This piece forms each side wall of a closed belt conveyor that lifts litter into a bin. It carries the drums' bearings.

From the lower shaft's centre, v runs up the belt and u square to it, toward the rear:
- Lower shaft, 20 across, at 0, 0. Upper shaft at v 1,420, moving 12 each way to tension the belt, which pulls with 950 N.
- The lower bearing bolts to a pad 60 wide, 122 high and 12 thick, welded to the wall's outside round the shaft.
- The upper bearing's plate is clamped by M8 studs at u ±48, v 1,420.
- The belt's rubber flights are 474 wide, between walls 480 apart. They reach u ±117.
- A bent sheet closes front, foot and head, its outer face 120 from both shafts. It starts at the foot at u 25.
- Litter enters from the rear, below v 140.
- A chute roof runs from u 138, v 1,538 to u 371, v 1,340. There it lands on a lid that slopes 9° to the u axis, rising with u.
- A removable rear cover takes M6 screws at u 107, v 520, 885 and 1,250.

Abrasive, damp dust. 100 a year, half for each hand.

One flat plate of 3 mm S235 does the whole wall, so both shafts' places come from a single laser cut. Being flat, it serves either hand. Only the side from which the studs are pressed in differs.

The outline follows the bent sheet at 120 from the shafts, and at 124 over the head, so the sheet's edges can be welded to it. At the top it widens into a cheek for the chute, out to u 383, and its lower edge takes the lid's 9° slope. At the foot the rear edge is cut back to u 22, which leaves the mouth open.

The lower shaft passes a 24 mm hole. The upper one has a slot 28 wide and 52 long, which leaves 4 mm round the shaft at both ends of its travel. Two 8 mm holes take pressed-in M8 studs, and three of 6 mm take pressed-in M6 studs.

The cover's three M6 screws are flush-head studs, pressed in from inside, because the flights pass 3 mm from the wall. Pressed-in nuts would stand 4 mm inside it and their 12 mm screws 8, so each flight would strike the screws by 5 mm. The studs are 12 mm long and stand 9 outside the wall, enough for the cover's 1 mm sheet and a flange nut 6 high. The cover's designer is asked to make its holes slots 6.6 mm wide, open to the front, so that it slides on over the studs from the rear.

The belt loads each wall with about half of 950 N. Across 240 mm of plate that is slight, so the thickness serves the pressed fasteners and the welds.

CAD program (build123d, mm):

```python
"""Conveyor side."""

import math
from functools import cache
from build123d import *

SIDES = (-1, 1)  # either way from a centre
CUT = Mode.SUBTRACT
SHEET = 2
PANEL = 3
FRAME_TOP = 460
SHAFT_D = 20
BOOT, CONVEYOR_LEAN, CONVEYOR_L = (1064, 220), 9, 1420
CASE_R = 118
BACK_SCREW_ZS = (520, 885, 1250)
TAKE_UP_SLOT = 48
TAKE_UP = 12
BIN = (700, 580, 1000)
SEAL_T = 20
CHUTE_END = 1640
BOOT_LIP = 25
BOOT_EDGE = ((22, -85), (79, -10), (86, 70))


def sin(angle):
    return math.sin(math.radians(angle))


def cos(angle):
    return math.cos(math.radians(angle))


def tan(angle):
    return math.tan(math.radians(angle))


def spot(place, x=0, y=0, z=0):
    return (place * Pos(x, y, z)).position


def pair(x, y):
    return [(s * x, y) for s in SIDES]


SIDE = Plane.XZ


def outline(points, radius=0):
    """A polygon; a third number rounds that corner, radius all the others."""
    with BuildSketch() as sketch:
        Polygon(*[p[:2] for p in points], align=None)
        for point in points:
            if size := (point[2] if len(point) > 2 else radius):
                fillet(sketch.vertices().sort_by_distance((*point[:2], 0))[0], size)
    return sketch.sketch


def hull(*circles):
    """The outline round circles (x, y, radius) that are listed anticlockwise."""
    touch = []
    for (x0, y0, r0), (x1, y1, r1) in zip(circles, circles[1:] + circles[:1]):
        out = math.degrees(math.atan2(y1 - y0, x1 - x0) - math.acos((r0 - r1) / math.hypot(x1 - x0, y1 - y0)))
        touch.append(((x0 + r0 * cos(out), y0 + r0 * sin(out)), (x1 + r1 * cos(out), y1 + r1 * sin(out))))
    with BuildSketch() as sketch:
        with BuildLine():
            for (a, b), (c, _) in zip(touch, touch[1:] + touch[:1]):
                TangentArc(b, c, tangent=Line(a, b) % 1)
        make_face()
    return sketch.sketch


def slab(profile, plane, low, high, mode=Mode.ADD):
    """Extrudes a profile between two heights over its plane."""
    with BuildSketch(plane.offset(low)) as sketch:
        add(profile)
    extrude(sketch.sketch, amount=high - low, dir=plane.z_dir, mode=mode)


def holes(d, points, plane=Plane.XY, low=-2000, high=2000, mode=CUT):
    with BuildSketch(plane.offset(low)) as sketch:
        with Locations(*[tuple(p) for p in points]):
            Circle(d / 2)
    extrude(sketch.sketch, amount=high - low, dir=plane.z_dir, mode=mode)


CONVEYOR = Pos(BOOT[0], 0, BOOT[1]) * Rot(0, CONVEYOR_LEAN, 0)
BIN_TOP = FRAME_TOP + PANEL + BIN[2]
LID_Z = BIN_TOP + SEAL_T
CASE_EDGE = CASE_R + SHEET
BACK_SCREWS = [(CASE_EDGE - 13, z) for z in BACK_SCREW_ZS]


def in_conveyor(x, z):
    point = spot(CONVEYOR.inverse(), x, 0, z)
    return point.X, point.Z


def chute_line():
    """From the head's top to where the chute lands on the bin's lid."""
    return (CASE_R + 20, CONVEYOR_L + CASE_R), in_conveyor(CHUTE_END, LID_Z + SHEET)


@cache
def make_conveyor_side():
    edge = CASE_EDGE
    top, foot = chute_line()
    throat = (edge, foot[1] - (foot[0] - edge) * tan(CONVEYOR_LEAN))
    points = [(-edge, -edge, edge - 1), (BOOT_LIP, -edge, 6), *BOOT_EDGE, (edge, 140), throat, (foot[0] + 12, foot[1] + 12 * tan(CONVEYOR_LEAN)), (top[0] + 4, top[1] + 6), (-edge, top[1] + 6, edge - 1)]
    with BuildPart() as part:
        slab(outline(points), SIDE, -PANEL / 2, PANEL / 2)
        slab(hull(*[(0, CONVEYOR_L + s * TAKE_UP, 14) for s in SIDES]), SIDE, -5, 5, CUT)
        holes(SHAFT_D + 4, [(0, 0)], SIDE)
        holes(8, pair(TAKE_UP_SLOT, CONVEYOR_L), SIDE)
        holes(6, BACK_SCREWS, SIDE)  # for flush-head studs, which the belt's flights clear
    return part.part


result = make_conveyor_side()
```
